A 55 kg floor-cleaning robot is tipped onto its back for cleaning underneath. One of these pieces on each side carries the two rollers that it tips over.

Datum: the floor below the drive axle; x forward, z up.

- Joins the underside of a 3 mm steel floor plate at z 135, whose rear edge is at x −212.
- Carries two 38 mm rollers on its outer face, at x −160, z 27 and x −236, z 85. Their screws have M5 threads with nuts behind, and 6 mm shoulders that seat on that face; each roller's load acts about 5 mm outside that face.
- Either roller may take half the robot's weight, 270 N.
- Behind x −180, the space below z 66 belongs to a lifting tool.
- Two screws with 10 mm heads, at x −126, z 88 and z 116, must pass through sideways after this piece is in place.
- Wet floors and detergent.
- 4,000 a year.

Everything the piece must reach lies in one upright plane, so a flat plate does the job: 3 mm S235, cut by laser, with no bends. It is welded to the floor plate along 102 mm and coated with the frame.

The outline has a leg down to the front roller and an arm back to the rear one. The leg's rear edge is at x −171 and the arm's underside at about z 72, which leaves the lifting tool its room.

The roller's overhang bends the plate sideways. From the plate's middle the lever is about 6.5 mm, so 270 N gives 1.8 N m. Beside the front hole 20 mm of width remains: 1,755 / (20 × 3² / 6) = 59 MPa, well below the steel's 235 MPa.

The roller holes are 5.1 mm, which leaves the screws' 6 mm shoulders a seat. A coat 0.07 mm thick would narrow them to 4.96 mm, and an M5 thread can measure 4.98 mm, so both holes are plugged while the frame is coated. Wider holes would need no plugs, but would cut into a seat that is only 0.45 mm wide. The plugged bores stay bare steel, and are greased against the wet when the screws go in. Two 14 mm holes let the 10 mm screw heads and their driver through. The free outside corners are rounded by 10 or 15 mm.

The model, in CadQuery:

```python
"""Runner. Carries the heel and the tail roller, over which the robot is laid on its back."""

import cadquery as cq

PLATE = 3
FLOOR_Z = 135
FLOOR_X = (-212, 39)
TILT_ROLLERS = ((-160, 27), (-236, 85))
LINK_GAP = 28
SQUEEGEE_PIVOT = (-126, 88)


def through_y(points, d):
    return cq.Workplane("XZ").pushPoints(points).circle(d / 2).extrude(-PLATE)


def pivots(lower):
    """x and z of the two screws on which the lifting tool's links turn, at their frame end."""
    return [(lower[0], lower[1] + k * LINK_GAP) for k in (0, 1)]


(heel, low), (tail, high) = TILT_ROLLERS

# corners (x, z, radius)
corners = [
    (-106, FLOOR_Z, 0),
    (-110, 76, 15),
    (heel + 6, low - 11, 10),
    (heel - 11, low - 11, 10),
    (heel - 11, high - 13, 15),
    (tail - 11, high - 11, 10),
    (tail - 11, high + 11, 10),
    (FLOOR_X[0] + 4, high + 24, 10),
    (FLOOR_X[0] + 4, FLOOR_Z, 0),
]

runner = cq.Workplane("XZ").polyline([(x, z) for x, z, r in corners]).close().extrude(-PLATE)
for x, z, r in corners:
    if r:
        runner = runner.edges(cq.selectors.NearestToPointSelector((x, PLATE / 2, z))).fillet(r)

runner = runner.cut(through_y(TILT_ROLLERS, 5.1))  # plugged while the frame is coated
runner = runner.cut(through_y(pivots(SQUEEGEE_PIVOT), 14))  # for the driver

result = runner
```
